When a leg actuator runs fully in, its ball nut must not strike metal at once. This part is the cushion at that end of the stroke.

- It is glued to the flat end of a steel ring nut, which is 33 mm across with an 18 mm bore, flush with the aluminium boss round it, which is 41 mm across. The ring nut's two 3 mm spanner holes open in that end, 14 mm from the axis.
- At the end of the stroke the ball nut's flange is 6 mm from that face. The cushion just fills the gap.
- Four domed screw heads stand 2.75 mm proud of the flange. Their middles lie 19 mm from the axis, their inner edges 14.25 mm.
- A 16 mm greased screw turns through the middle.
- A switch's face lies 4 mm beyond the end of the stroke; the flange must never reach it.
- The nut arrives at 190 mm/s at worst, only if the controls fail.
- Quantity: 90 a year.

A flat ring fills the gap, so it is cut from 6 mm rubber sheet and needs no mould. The screw is greased, which calls for NBR.

The outside diameter is 28 mm. At a radius of 14 mm it just misses the screw heads, so the flange meets the rubber with its flat face. The 18 mm hole matches the ring nut's bore and leaves 1 mm round the turning screw while the ring is not squeezed. That gives 361 mm² of rubber. The ring half covers the spanner holes, so it is glued on after the ring nut is tight, and must come off before that nut is undone.

The screw heads also set the last limit. When the ring has given 6 − 2.75 = 3.25 mm, they touch the boss's aluminium rim and end the travel, 0.75 mm before the flange would reach the switch. A hard overrun therefore ends on steel heads and not on the sensor, as long as they dent the rim by less than that 0.75 mm. The rubber takes the first blow; how much of a full-speed one it absorbs must be tested. Rubber keeps its volume, so by the time the heads touch it has spread from 361 to 361 × 6 / 2.75 = 788 mm², and it can bulge against the turning screw and tear. Only 437 mm² lie between the screw and the heads' inner edges, so it also spreads out among the heads, which can pinch and cut it. The same test must show whether it tears, and how deep the heads dent the rim. After any hard overrun, look at the ring and the boss's rim. Replace the ring if it is cut, and the part with the boss if its rim is dented by more than 0.25 mm, so that at least 0.5 mm is left before the switch.

The part in CadQuery (millimetres):

```python
"""Rear bumper."""

import cadquery as cq

BUMPER_T = 6
REAR_BUMPER = (28, 18)


def make_sleeve(od, inside, length):
    return cq.Workplane("XY").circle(od / 2).circle(inside / 2).extrude(length)


result = make_sleeve(*REAR_BUMPER, BUMPER_T)
```
